- Closes the back of a pedestal between walls 200 mm apart, and carries the arm's lock and switches.
- Datum: x from the base's front edge, y from the middle, z from the base's underside.
- The walls' rear edges run upright at x 382 to z 315, lean back 31° to (494, 501), then run upright. Corner radii: 12 and 20 mm. The foot's top is at z 40.
- On the slope, square to it and aimed at a shaft at (405, 490): a lock with a 28 mm spigot at y 62 and M5 screws on a 32.5 mm square; M12 × 1 switches at y −52 and −82.
- Clip screws: M4 outside at y 25, −5, −57, −87, z 120 and 280; M5 inside at y −46.5 and 28.5, z 175 and 555.
- Loads: 13 kN along the slope at the lock, 30 mm inside the plate's middle, if the arm is driven while locked; 1.1 kN m of twist.
- 200 a year.

The lock decides the thickness. In 8 mm of S235, a 13 kN push on the 28 mm spigot is 13,000 / (28 × 8) = 58 MPa. It also tips the lock by 0.4 kN m; how far the plate bends there is to be tested. The lock's M5 × 100 screws pass through 94 mm of lock and reach 6 mm into the plate, 1.2 diameters of thread. The same 8 mm gives the M12 × 1 switches eight turns, so each switch can be set by screwing it in and locking it with one nut.

The plate is laser-cut and cranked twice on the brake, with 12 mm inside radii, one and a half times the thickness. Its outer face then follows the walls' edges. It runs from the foot at z 40 up to z 665.

Holes are drilled and tapped in a jig after bending. The lock and both switches must point at the shaft, and a hole made in the flat would carry the error of the bend. Under twist the plate sees only about 2.5 MPa.

The part in FreeCAD (millimetres):

```python
"""Rear plate, drawn in the side view: x is the brief's x, y is its z (up), and z is its -y."""

from math import cos, radians, sin, tan
import FreeCAD as App
import Part
from FreeCAD import Vector


def polar(length, angle):
    return Vector(length * cos(radians(angle)), length * sin(radians(angle)), 0)


SIDES = (-1, 1)
M4, M5 = (4, 0.7), (5, 0.8)
M12F = (12, 1)
PIVOT_B = Vector(405, 490, 0)
BASE_T = 20
SIDE_IN = 100
CRANK = 31
REAR_KNEE = Vector(382, 315, 0)
BACK_X = 494
BACK = Vector(BACK_X, REAR_KNEE.y + (BACK_X - REAR_KNEE.x) / tan(radians(CRANK)), 0)
REAR_TO = 665
REAR_T, REAR_R = 8, 12
FOOT_T = 20
HUB_FROM = 42
REAR_FACE = (PIVOT_B.y - REAR_KNEE.y) * sin(radians(CRANK)) - (PIVOT_B.x - REAR_KNEE.x) * cos(radians(CRANK))
DISC_T = 40
LOCK_Y, CAM_Y = HUB_FROM + DISC_T / 2, (-52, -82)
GUIDE_SPIGOT = 28
LOCK_HOLES = 32.5
LEAD_D, LEAD_Y, CLIP_Z = 5, (36, 6, -46, -76), (120, 280)
LEAD_CLIP = (LEAD_D, 1.2, 1.2, 10, 11, M4)  # a loop clip's bore, wall, leg, width, reach to its screw, and screw
MAIN_TUBE, PILOT_TUBE = 10, 6
TUBE_CLIP, TUBE_CLIP_Y, TUBE_CLIP_Z = (MAIN_TUBE + PILOT_TUBE, 2.3, 0.9, 14, 14.5, M5), (-32, 14), (175, 555)
PX = Vector(1, 0, 0)
NX = Vector(-1, 0, 0)


def square(x, y):
    return [(i * x / 2, j * y / 2) for i in SIDES for j in SIDES]


def round_corners(solid, corners, radius):
    """Rounds the edges that run along z through the corners."""
    edges = [e for e in solid.Edges
             if any(e.CenterOfMass.distanceToPoint(corner) < 0.01 for corner in corners)]
    return solid.makeFillet(radius, edges)


def inset(thick):
    """Subtracted from a corner of the walls' rear edges, it gives the corner of the plate's other face."""
    return Vector(1, -tan(radians(CRANK / 2)), 0) * thick


def crank_spot(along, y):
    """A point on the rear face of the cranked part, along it from the foot of the pivot's normal."""
    return PIVOT_B + polar(REAR_FACE, -CRANK) + polar(along, 90 - CRANK) + Vector(0, 0, -y)


def hole(point, direction, diameter):
    """A drill through the plate, from a point on its face."""
    return Part.makeCylinder(diameter / 2, REAR_T + 2, point - direction, direction)


KNEE_FRONT, BACK_FRONT = REAR_KNEE - inset(REAR_T), BACK - inset(REAR_T)
FOOT_Y = BASE_T + FOOT_T

section = Part.makePolygon([
    Vector(REAR_KNEE.x, FOOT_Y, 0), REAR_KNEE, BACK, Vector(BACK_X, REAR_TO, 0),
    Vector(BACK_X - REAR_T, REAR_TO, 0), BACK_FRONT, KNEE_FRONT, Vector(REAR_KNEE.x - REAR_T, FOOT_Y, 0),
    Vector(REAR_KNEE.x, FOOT_Y, 0)])
section.translate(Vector(0, 0, -SIDE_IN))
plate = Part.Face(section).extrude(Vector(0, 0, 2 * SIDE_IN))
plate = round_corners(plate, (KNEE_FRONT, BACK), REAR_R + REAR_T)
plate = round_corners(plate, (REAR_KNEE, BACK_FRONT), REAR_R)

INWARD = polar(1, 180 - CRANK)
REAR_HOLES = [
    hole(crank_spot(0, LOCK_Y), INWARD, GUIDE_SPIGOT),
    *[hole(crank_spot(x, LOCK_Y + y), INWARD, M5[0]) for x, y in square(LOCK_HOLES, LOCK_HOLES)],
    *[hole(crank_spot(0, y), INWARD, M12F[0]) for y in CAM_Y],
    *[hole(Vector(REAR_KNEE.x, z, LEAD_CLIP[4] - y), NX, LEAD_CLIP[5][0]) for y in LEAD_Y for z in CLIP_Z],
    *[hole(Vector(x - REAR_T, z, -y - side * TUBE_CLIP[4]), PX, TUBE_CLIP[5][0])
      for y, side in zip(TUBE_CLIP_Y, SIDES) for x, z in zip((REAR_KNEE.x, BACK_X), TUBE_CLIP_Z)]]

result = plate.cut(REAR_HOLES)
Part.show(result)
```
